- Turned by the crank knob of a vacuum gate valve, this part feeds the stem 30 mm inward to shut it. The stem cannot turn.
- Heights are in mm from the inner face of the bearing block's web, positive toward the hand.
- Web: 0 to 10, bore 30.1; guides the part radially.
- Thrust bearings 51106 (30 × 47 × 11, ball circle 38.5): −11 to 0 and 10 to 21. An M30 × 1.5 lock nut, 6 thick, follows.
- Stainless stem, Tr14 × 3 left-hand. Open: shoulder stops against this part at −22, thread from −16 to 28.
- Stem stop, 16 across, fitted from the hand end before the knob; lands at −2 when shut.
- Knob: blind bore 28, from 27.5 to 38.5, with a radial M8 set screw at 33.
- Room inward of 0: 47.5 bore.
- Hand torque: 3 N m either way.
- In air, greased, worked below 60 °C; the valve is baked out at 150 °C with this part in place.
- 300 a year.

At a thread friction of 0.15, 3 N m gives a thrust of 3,000 / (6.25 × tan 13.2°) ≈ 2.0 kN. The part is turned from CuSn12 bronze, because a stainless nut could seize on the stainless stem.

The two stops fix the thread's ends at −22 and −2. With the valve open, only 14 mm is engaged, so the flanks see 2,000 / (14/3 × π × 12.5 × 1.5) ≈ 7 MPa.

A 17 mm bore runs from there out through the hand end. The 16 mm stop enters by it and lands on the ledge at its foot.

Shutting pushes the nut outward, so a solid 40 mm collar carries that thrust, reaching just past the ball circle. The lock nut holds the other bearing. Between the two bearing seats the shank is 29.96 mm, so the inner bearing slides along it and it runs in the web with 0.14 mm of play.

The hub has a milled flat 1 mm deep for the knob's screw, with 4.5 mm of wall behind it.

The part in CadQuery (millimetres):

```python
"""Drive nut.

Heights here are 102.5 mm more than the brief's: z = 0 lies that far inward of the web's inner face. +z points toward the hand.
"""

import cadquery as cq

STROKE = 30
STEM_TOP = 130.5
SCREW_D = 14
THRUST_BORE = 30
THRUST_H = 11
SHANK_D = THRUST_BORE - 0.04
NUT_Z = 80.5
COLLAR_D = 40
WEB_Z = 102.5
WEB_TOP = 112.5
HUB_D, HUB_Z, HUB_TOP, HUB_FLAT, NUT_BORE = 28, 130, 141, 13, 17
LOCK_Z = WEB_TOP + THRUST_H

LEDGE_Z = STEM_TOP - STROKE  # the stem's stop lands here when the valve is locked
COLLAR_Z = WEB_Z - THRUST_H
DRIVE_NUT = [(HUB_D / 2 - 0.5, HUB_TOP), (HUB_D / 2 - 0.02, HUB_TOP - 0.5), (HUB_D / 2 - 0.02, HUB_Z), (THRUST_BORE / 2, HUB_Z - 1),
             (THRUST_BORE / 2, COLLAR_Z), (COLLAR_D / 2, COLLAR_Z), (COLLAR_D / 2, NUT_Z)]
SHANK = [(THRUST_BORE / 2, LOCK_Z - 4), (SHANK_D / 2, LOCK_Z - 5), (SHANK_D / 2, COLLAR_Z + 5), (THRUST_BORE / 2, COLLAR_Z + 4)]  # runs in the web; the bearings slip over it

nut = (
    cq.Workplane("XZ")
    .polyline([(0, HUB_TOP), *DRIVE_NUT[:4], *SHANK, *DRIVE_NUT[4:], (0, NUT_Z)])
    .close()
    .revolve(360, (0, 0), (0, 1))
    .faces(">Z")
    .workplane(origin=(0, 0, HUB_TOP))
    .cboreHole(SCREW_D, NUT_BORE, HUB_TOP - LEDGE_Z)
)
flat = cq.Workplane("XY", origin=(HUB_FLAT, 0, HUB_Z)).box(HUB_D, HUB_D, HUB_D, centered=(False, True, False))
nut = nut.cut(flat)  # flat for the knob's screw

result = nut
```
